We need 300 outer tubes a year for a voice coil actuator; each holds the magnets, returns 2.1 mWb of their flux along its length, and is gripped in a customer's 76 mm heat-sink clamp. Measured from the lower end face, magnet rings and a spacer of 63.7 mm outside diameter fill it from 8 to 144.5 mm, and the top ring goes on to 154.5 mm at only 60.7 mm; they are bonded with 0.15 mm of epoxy and must not be able to leave through the open top. The end plate below has a 63.92 mm spigot 7.5 mm high, eight M2.5 screws on a 69 mm circle that reach 5 mm in and pull with up to 2.1 kN, and a 3 mm dowel on a 70 mm circle, midway between two of these screws, that stands 4 mm proud, while users may also hang the unit by eight M4 screws on a 70 mm circle at the top.

Outside and magnets leave a 6 mm wall, and its 1,320 mm² carries 2.1 mWb at 1.6 T, comfortable for mild steel S235. I turn it from seamless tube, which saves boring out a solid bar, and have it nickel plated.

The magnets go in from the lower end through a 64 mm bore with a 0.5 mm lead-in. The last 10.5 mm at the top stay at 61 mm. That lip stops the top ring's shoulder, so the bond isn't all that keeps the magnets in, and it thickens the wall to 7.5 mm where the M4 threads sit. The tube is 155 mm long, so the brittle magnet edges lie 0.5 mm under the rim.

The M2.5 threads are 6.5 mm deep for the 5 mm of screw, twice its diameter, which is ample for 262 N each. The dowel hole is 3.2 mm, a slip fit, because the spigot does the centring and the dowel only sets the angle.

The part in FreeCAD (millimetres):

```python
"""Housing tube."""

import math

import FreeCAD as App
import Part
from FreeCAD import Vector

EDGE = 0.3  # edge break
LEAD_IN = 0.5  # chamfer on bores and spigots
POINT = 140  # drill point angle
PITCH = {2.5: 0.45, 3: 0.5, 4: 0.7, 5: 0.8, 6: 1.0, 10: 1.5}  # ISO metric coarse threads
TAP_RUN = 3  # pitches that a blind hole is drilled past its thread
MOUTH = 0.1  # a tapped hole's countersink, beyond the thread
HOUSING_D = 76
TUBE_BORE = 61  # at the mouth
TUBE_L = 155
LINING_D, LIP_L = 64, 10.5  # the magnets' bore, and the lip at the mouth that keeps them in
RIM_HOLES, RIM_PCD, RIM_M = 8, 70, 4  # mounting holes, ISO M4
RIM_DEPTH = 8
LIP_FOOT = TUBE_L - LIP_L
TUBE_SCREWS = 8
TUBE_PCD = 69
TUBE_M = 2.5
TUBE_DEPTH = 6.5
DOWEL_SLIP, DOWEL_SLIP_DEPTH = 3.2, 5  # the dowel's hole, and its depth
TUBE_DOWEL_PCD, TUBE_DOWEL_AT = (HOUSING_D + LINING_D) / 2, 180 / TUBE_SCREWS


def polar(radius, angle, z=0):
    return Vector(radius * math.cos(math.radians(angle)), radius * math.sin(math.radians(angle)), z)


def point_length(d):
    return d / 2 / math.tan(math.radians(POINT / 2))


def drill_depth(m, depth):
    return depth + TAP_RUN * PITCH[m]


def turned(points):
    """A solid of revolution about Z, from its (radius, z) profile."""
    corners = [Vector(r, 0, z) for r, z in points]
    face = Part.Face(Part.makePolygon(corners + corners[:1]))
    return face.revolve(Vector(0, 0, 0), Vector(0, 0, 1), 360)


def drilled(d, depth, mouth):
    """A blind hole with its countersink and drill point, from z = 0 down."""
    return turned([
        (0, 0),
        (0, -depth - point_length(d)),
        (d / 2, -depth),
        (d / 2, -mouth),
        (d / 2 + mouth, 0),
    ])


def tapped(m, depth):
    """A blind tapped hole with its countersink and tap drill, from z = 0 down."""
    d = m - PITCH[m]
    bottom = drill_depth(m, depth)
    return turned([
        (0, 0),
        (0, -bottom - point_length(d)),
        (d / 2, -bottom),
        (d / 2, -depth),
        (m / 2, -depth),
        (m / 2, -MOUTH),
        (m / 2 + MOUTH, 0),
    ])


def ring_of(pcd, count, z, start=0, below=False):
    """Places on a bolt circle, looking up, or down from an underside."""
    turn = App.Rotation(Vector(1, 0, 0), 180 if below else 0)
    return [App.Placement(polar(pcd / 2, start + 360 * k / count, z), turn) for k in range(count)]


def placed(shape, places):
    return [shape.transformed(p.toMatrix()) for p in places]


# The magnets go in from the plate's end, up to the lip
tube = turned([
    (LINING_D / 2 + LEAD_IN, 0),
    (HOUSING_D / 2 - EDGE, 0),
    (HOUSING_D / 2, EDGE),
    (HOUSING_D / 2, TUBE_L - EDGE),
    (HOUSING_D / 2 - EDGE, TUBE_L),
    (TUBE_BORE / 2 + EDGE, TUBE_L),
    (TUBE_BORE / 2, TUBE_L - EDGE),
    (TUBE_BORE / 2, LIP_FOOT + EDGE),
    (TUBE_BORE / 2 + EDGE, LIP_FOOT),
    (LINING_D / 2, LIP_FOOT),
    (LINING_D / 2, LEAD_IN),
])

holes = placed(tapped(RIM_M, RIM_DEPTH), ring_of(RIM_PCD, RIM_HOLES, TUBE_L))
holes += placed(tapped(TUBE_M, TUBE_DEPTH), ring_of(TUBE_PCD, TUBE_SCREWS, 0, below=True))
holes += placed(drilled(DOWEL_SLIP, DOWEL_SLIP_DEPTH, EDGE),
                ring_of(TUBE_DOWEL_PCD, 1, 0, TUBE_DOWEL_AT, below=True))

result = tube.cut(holes)
Part.show(result)
```
